The rear of a 60 mm square servo motor ends in an encoder that needs an IP65 cover, 100,000 a year, at up to 100 °C. Measured back from the seam with the motor's rear shield, the cover is centred on a 53 mm spigot with O-ring, 6 mm long, must clear an encoder and its wiring about 50 mm across and 29.3 mm long, and may reach 47 mm; four M3 threads in the shield hold it and four M3 screw heads, 2.4 mm high, stand out of the shield, the two sets alternating at the eight points 16.3 and 26.3 mm off the axis; seen from behind, the top has a thread on the left and a head on the right. M5 screws with 8.5 mm heads must pass its corners on a 70 mm circle, and on its top, centred 22.25 mm back, sits a cable box on a gasket, with self-sealing M2.5 screws 5 mm forward and 8 mm to the right, and the reverse, over a way for a plug of 7.5 x 3.4 mm.

A closed cup with notches and draft is a natural die-casting, here in A380, with only mouth and holes machined.

It is 32.7 mm long. A 2.5 mm end wall leaves the floor at 30.2 mm, 0.9 mm beyond the encoder. The inside narrows at 1.7 degrees from 52.2 mm at the rim, and is still about 50.4 mm at the floor. The first 6.4 mm are bored to 53 mm, with a flared lead-in for the O-ring.

Four notches in the front rim, 3.8 mm deep, swallow the shield's screw heads. Four more at the back, 4.2 mm deep, sink the cover's own heads below the end face. Front and back notches alternate round the corners, as the two sets of screws do.

The corner reliefs follow a 4.5 mm radius round the M5 axes and widen with the 0.9 degree draft, so a screw head passes everywhere. The top has a 12 mm window, which the plug's 8.2 mm diagonal clears. At the box's screws the wall is about 5.5 mm thick, enough for their threads.

The part in build123d (millimetres):

```python
"""Encoder cover. z = 0 is its rim, at the seam; its back lies toward -z and its top toward +y. Stations (.._AT) are measured from the motor's mounting face, positive toward the shaft's end."""

import math
from build123d import *

FRAME = 60
BODY_LENGTH = 130.7
SHIELD_AT, SHIELD_T = -94, 4
COVER_AT = SHIELD_AT - SHIELD_T
COVER_L = BODY_LENGTH + COVER_AT
FLAT_HALF, RELIEF_R, LOBE_R = 18, 4.5, 1  # flat of a side, relief round a mounting screw, blends
PORT = (16.3, 26.3)  # screw port in each of the eight lobes
M3_CLEAR = 3.4
M25 = 2.5
BOLT_CIRCLE = 70
BOLT = BOLT_CIRCLE / 2 * math.cos(math.radians(45))
SMALL_SPIGOT = 53
MOUTH_FLARE, MOUTH_L = 0.5, 1.4  # 20 degree lead-in for an O-ring, ISO 3601-2
COVER_DRAFT, COVER_EDGE, NOTCH_R, NOTCH_DRAFT, FRONT_NOTCH, REAR_NOTCH = 0.9, 0.6, 3.2, 3, 3.8, 4.2
COVER_BORE, COVER_INNER_DRAFT, COVER_END, COVER_MOUTH, COVER_FILLET = 52.2, 1.7, 2.5, 6.4, 1.5
COVER_WINDOW = 12
BOX_SCREW_Y = 8
ENC_BOX_AT = -120.25
ENC_SCREW_X = 5


def tan(angle):
    return math.tan(math.radians(angle))


def polar(radius, angle):
    return radius * math.cos(math.radians(angle)), radius * math.sin(math.radians(angle))


def around(corners, count):
    """Points (x, y) or corners (x, y, radius), repeated evenly round the axis."""
    turns = [polar(1, 360 * k / count) for k in range(count)]
    return [(x * c - y * s, x * s + y * c, *radius) for c, s in turns for x, y, *radius in corners]


def outline(corners, plane=Plane.XY):
    """A closed sketch through corners (x, y) or (x, y, radius)."""
    points = [c[:2] for c in corners]
    if sum(a[0] * b[1] - a[1] * b[0] for a, b in zip(points, points[1:] + points[:1])) < 0:
        points.reverse()
    with BuildSketch() as sketch:
        Polygon(*points, align=None)
        for radius in sorted({c[2] for c in corners if len(c) > 2}):
            spots = [c[:2] for c in corners if c[2:] == (radius,)]
            fillet([v for v in sketch.vertices() if any(math.dist((v.X, v.Y), p) < 1e-4 for p in spots)], radius)
    return plane * sketch.sketch


def drawn_in(corners, by):
    """Anticlockwise corners (x, y, radius) with every side moved inward."""
    moved = []
    for before, (x, y, radius), after in zip(corners[-1:] + corners, corners, corners[1:] + corners):
        a, b = Vector(x - before[0], y - before[1]).normalized(), Vector(after[0] - x, after[1] - y).normalized()
        shift = Vector(0, 0, 1).cross(a + b) * (by / (1 + a.dot(b)))
        moved.append((x + shift.X, y + shift.Y, radius - math.copysign(1, a.cross(b).Z) * by))
    return moved


def drafted(corners, *rows):
    """Sections to loft, one for each row (z, how far the outline is drawn in)."""
    return [outline(drawn_in(corners, by), level(z)) for z, by in rows]


def section(corners):
    """A half section (radius, z), to revolve."""
    return outline(corners, Plane.XZ)


def level(z):
    return Plane.XY.offset(z)


def body_corners():
    """The square section with its four corner reliefs."""
    side, wall = FRAME / 2, BOLT - RELIEF_R
    shoulder = side - (wall - FLAT_HALF)
    return around([(side, FLAT_HALF, LOBE_R), (shoulder, wall, LOBE_R), (wall, wall, RELIEF_R), (wall, shoulder, LOBE_R), (FLAT_HALF, side, LOBE_R)], 4)


def mouth(bore, z, way):
    """The lead-in of a bore that takes an O-ring, from its face at z."""
    return [(bore / 2 + MOUTH_FLARE, z), (bore / 2, z + way * MOUTH_L)]


TIE_PORTS = around([(-PORT[0], PORT[1])], 4)
COVER_PORTS = around([PORT], 4)
ENC_SCREWS = [(ENC_SCREW_X, -BOX_SCREW_Y), (-ENC_SCREW_X, BOX_SCREW_Y)]


def cover_notches(ports, floor, depth):
    """Room for the screw heads, open to both sides of each lobe."""
    with BuildPart() as notches:
        for port in ports:
            x, y = (v + math.copysign(NOTCH_R, v) for v in port)
            corners = [(x + u, y + v, NOTCH_R) for u, v in around([(2 * NOTCH_R, 2 * NOTCH_R)], 4)]
            loft(drafted(corners, (floor, 0), (floor + depth, -abs(depth) * tan(NOTCH_DRAFT))), ruled=True)
    return notches.part


def cover_casting(stock=0):
    """The cover before its mouth and holes are cut; z = 0 is its rim."""
    floor = COVER_END - COVER_L
    with BuildPart() as cover:
        lean = (COVER_L - COVER_EDGE) * tan(COVER_DRAFT)
        loft(drafted(body_corners(), (stock, -stock * tan(COVER_DRAFT)), (COVER_EDGE - COVER_L, lean), (-COVER_L, lean + COVER_EDGE / 2)), ruled=True)
        revolve(section([(0, 1), (COVER_BORE / 2 + tan(COVER_INNER_DRAFT), 1), (COVER_BORE / 2 + floor * tan(COVER_INNER_DRAFT), floor, COVER_FILLET), (0, floor)]),
                Axis.Z, mode=Mode.SUBTRACT)
        add(cover_notches(TIE_PORTS, -FRONT_NOTCH, FRONT_NOTCH + 1), mode=Mode.SUBTRACT)
        add(cover_notches(COVER_PORTS, REAR_NOTCH - COVER_L, -REAR_NOTCH - 1), mode=Mode.SUBTRACT)
    return cover.part


def cover_top():
    """The drafted top of the cover under the encoder box, in the cover's coordinates."""
    z = ENC_BOX_AT - COVER_AT
    return Plane(origin=(0, FRAME / 2 + z * tan(COVER_DRAFT), z), x_dir=(0, tan(COVER_DRAFT), 1), z_dir=(0, 1, -tan(COVER_DRAFT)))


with BuildPart() as cover:
    add(cover_casting())
    revolve(section([(0, 0), *mouth(SMALL_SPIGOT, 0, -1), (SMALL_SPIGOT / 2, -COVER_MOUTH), (0, -COVER_MOUTH)]), Axis.Z, mode=Mode.SUBTRACT)
    with Locations(*COVER_PORTS):
        Hole(M3_CLEAR / 2)
    with BuildSketch(cover_top().offset(1)):
        Circle(COVER_WINDOW / 2)
        with Locations(*ENC_SCREWS):
            Circle(M25 / 2)
    extrude(amount=-FRAME / 4, mode=Mode.SUBTRACT)

result = cover.part
```
